- Closes the gears under one rotor pod of a toy quadcopter against grass and fingers, and carries the 4 g rotor while it gives no lift.
- Datum: the pod's underside at the rotor axis; x outward along the arm, depths downward.
- Seat on the pod: 11.4 mm radius round the rotor axis, 5 mm round the motor axis at x = -11.1, joined by tangents.
- Pilot holes for 1.4 mm screws at x = 12.8 and -17.7, on the centreline.
- Gear wheel: 19.8 mm across, down to 3.6 mm.
- Rotor shaft's head: 3.2 mm across, underside 4.3 mm down.
- Pinion: 3.5 mm across, down to 4.1 mm. The 1 mm motor shaft runs on to 5.1 mm.
- Motor's sleeve, round the motor axis: 8.3 mm across at the pod's underside, tapering to 6.8 mm across at 0.9 mm down. The motor, once pressed in, springs it open by 0.08 mm across.
- It flies, so it must be light. 800,000 a year.

A cup that follows the seat's teardrop encloses both gears with the least plastic. It is moulded in PP, light and tough, with 0.8 mm walls that lean 2 degrees for release. It is 5.6 mm deep. The wheel keeps about 0.5 mm to the side wall, and the pinion 0.7 mm to the floor. At the seat the motor's sleeve clears the wall of the nose by only about 0.04 mm a side while it is empty, so that wall must not grow inward. The motor springs the sleeve open and takes up that gap, so as drawn the cover can bind there and stand off its seat. The rim's inner edge must get a 0.2 mm chamfer all round: the sleeve narrows quickly below the seat, so this leaves over 0.15 mm a side.

The motor shaft would touch the floor, whose inner face lies 4.8 mm down. A deeper cup would add mass for one thin shaft, so the floor has a 2.4 mm hole there, and the shaft ends inside it.

Under the rotor shaft a pad, 2.6 mm across, rises to 4.3 mm and carries the head at rest. It is hollowed from outside, so there is no thick lump to sink.

The two screws pass lugs at the ends of the teardrop. Each head sits in a well on 1 mm of plastic.

CAD program (CadQuery, mm):

```python
"""Gear cover. The origin is on the rotor axis, 7 mm above the pod's underside; z points up, and x outward along the arm."""

from math import acos, cos, degrees, radians, sin, tan
import cadquery as cq

WALL = 0.8
DRAFT = 0.6
CLEAR_D = 1.6
WELL_D = 2.9
SEAT = 1.0  # plastic under a screw's head
POD_BOTTOM = -7
MODULE = 0.3
PINION_TEETH = 9
WHEEL_TEETH = 65
CENTRES = MODULE * (PINION_TEETH + WHEEL_TEETH) / 2
WHEEL_Z = -10.6
SHAFT_HEAD_H = 0.7
COVER_R, COVER_NOSE_R, COVER_BOTTOM, COVER_DRAFT, COVER_EDGE = 11.4, 5, -12.6, 2, 1
COVER_SCREWS = (12.8, -17.7)
COVER_LUG_D = 4.7
COVER_LUG_BOTTOM = -9.7
COVER_HOLE_D = 2.4
THRUST_PAD_D = 2.6  # carries the shaft while the rotor gives no lift


def post(x, d, tip, root, draft=DRAFT):
    """A round boss or core pin at x: d across at the height tip, wider by its draft toward root."""
    h = abs(root - tip)
    base, axis = cq.Vector(x, 0, tip), cq.Vector(0, 0, root - tip)
    if draft:
        return cq.Workplane(obj=cq.Solid.makeCone(d / 2, d / 2 + h * tan(radians(draft)), h, base, axis))
    return cq.Workplane(obj=cq.Solid.makeCylinder(d / 2, h, base, axis))


def polar(r, angle):
    return r * cos(radians(angle)), r * sin(radians(angle))


def teardrop(grow, z):
    """Outline of the gear case at the height z, round the wheel and the pinion."""
    big, small = COVER_R + grow, COVER_NOSE_R + grow
    touch = 180 - degrees(acos((big - small) / CENTRES))
    (x0, y0), (x1, y1) = polar(big, touch), polar(small, touch)
    return (
        cq.Workplane("XY", origin=(0, 0, z))
        .moveTo(x0, -y0)
        .threePointArc((big, 0), (x0, y0))
        .lineTo(x1 - CENTRES, y1)
        .threePointArc((-CENTRES - small, 0), (x1 - CENTRES, -y1))
        .close()
        .val()
    )


def gear_room(depth, top):
    """The gear cover's outside, or the room that lies depth inside it, up to the height top."""
    slope = tan(radians(COVER_DRAFT))
    narrow = (POD_BOTTOM - COVER_BOTTOM - depth) * slope + depth
    bottom = COVER_BOTTOM + depth
    outlines = [teardrop(-narrow, bottom), teardrop((top - bottom) * slope - narrow, top)]
    return (
        cq.Workplane(obj=cq.Solid.makeLoft(outlines, True))
        .faces("<Z")
        .edges()
        .fillet(max(COVER_EDGE - depth, 0.25))
    )


outer, inner = COVER_SCREWS
below = (
    cq.Workplane(cq.Plane((inner - COVER_LUG_D / 2, 0, POD_BOTTOM - SEAT - 0.6), (0, 1, 0), (1, 0, 1.2)))
    .rect(20, 20)
    .extrude(-10)
)
lugs = (
    post(inner, COVER_LUG_D, COVER_BOTTOM + 0.6, POD_BOTTOM, draft=1)
    .cut(below)
    .union(post(outer, COVER_LUG_D, COVER_LUG_BOTTOM, POD_BOTTOM, draft=1))
)

pad = WHEEL_Z - SHAFT_HEAD_H
cover = (
    gear_room(0, POD_BOTTOM)
    .union(lugs)
    .cut(gear_room(WALL, POD_BOTTOM + 1))
    .union(post(0, THRUST_PAD_D, pad, COVER_BOTTOM + WALL / 2, draft=45))
    .cut(post(0, THRUST_PAD_D - 0.6, pad - WALL, COVER_BOTTOM, draft=45))
)
for x in COVER_SCREWS:
    cover = cover.cut(post(x, WELL_D - 0.05, POD_BOTTOM - SEAT, COVER_BOTTOM))
    cover = cover.cut(post(x, CLEAR_D, POD_BOTTOM, COVER_BOTTOM, draft=0))
cover = cover.cut(post(-CENTRES, COVER_HOLE_D, COVER_BOTTOM, POD_BOTTOM, draft=0))

result = cover
```
